At the outward end of an air slide's stroke, each piston assembly runs up against a fixed cover. A soft ring round the rod has to take that blow.

- Rod: 9.98 mm. The ring travels with it and must not wander along it.
- Behind the ring: a flat flange, 17 mm across.
- Ahead: the cover's flat end face, from 12.6 to 19.3 mm across. Inside that lies a bearing that must not be hit; its end is 0.5 mm below the face.
- With the ring between them, flange and cover stop 2 mm apart.
- The bore is 20 mm. An air port in its wall opens from 1.75 mm behind the cover's face and must stay open.
- Each ring takes 220 N at the highest supply pressure and about 0.015 J a stroke.
- Air with traces of grease, 5 to 60 °C.
- 20,000 a year, two per cylinder.

Urethane takes repeated blows and grease, and a plain ring moulds easily in TPU. It is 2 mm thick, as the stopping distance asks.

The hole is 9.7 mm on a 9.98 mm rod, so the ring is stretched on and grips without glue or a groove. The outside is 17 mm, fully backed by the flange. That leaves 1.5 mm all round in the bore for air from the port.

Both edges toward the cover have 0.5 mm chamfers. Contact then runs from the cover's 12.6 mm inner edge to 16 mm, about 76 mm², and 220 N makes 2.9 MPa. The ring also reaches in over the bearing, whose end is only 0.5 mm below the face, so the TPU must be a hard one. At 80 Shore A, with a modulus of about 10 MPa, 2.9 MPa would squeeze the ring by about 0.6 mm, and it would hit. At 95 Shore A, about 45 MPa, it gives by about 0.13 mm, so that is the grade to order. The blow adds to this, and the ring bulges where nothing backs it. Life at that pressure still needs a cycling test, which must also show that the bearing stays untouched.

The part in build123d (millimetres):

```python
"""Bumper."""

from build123d import *

LEAD_IN = 0.5  # chamfers on the two edges toward the cover
BUMPER_D, BUMPER_HOLE, BUMPER_T = 17, 9.7, 2  # lands on the cover's face, outside the bush
UP = (Align.CENTER, Align.CENTER, Align.MIN)


def rims(part, d, *zs):
    """The round edges of diameter d at the heights zs."""
    return [e for e in part.edges().filter_by(GeomType.CIRCLE)
            if abs(e.radius - d / 2) < 1e-4 and any(abs(e.arc_center.Z - z) < 1e-4 for z in zs)]


with BuildPart() as bumper:
    Cylinder(BUMPER_D / 2, BUMPER_T, align=UP)
    Hole(BUMPER_HOLE / 2)
    chamfer(rims(bumper, BUMPER_D, BUMPER_T) + rims(bumper, BUMPER_HOLE, BUMPER_T), LEAD_IN)

result = bumper.part
```
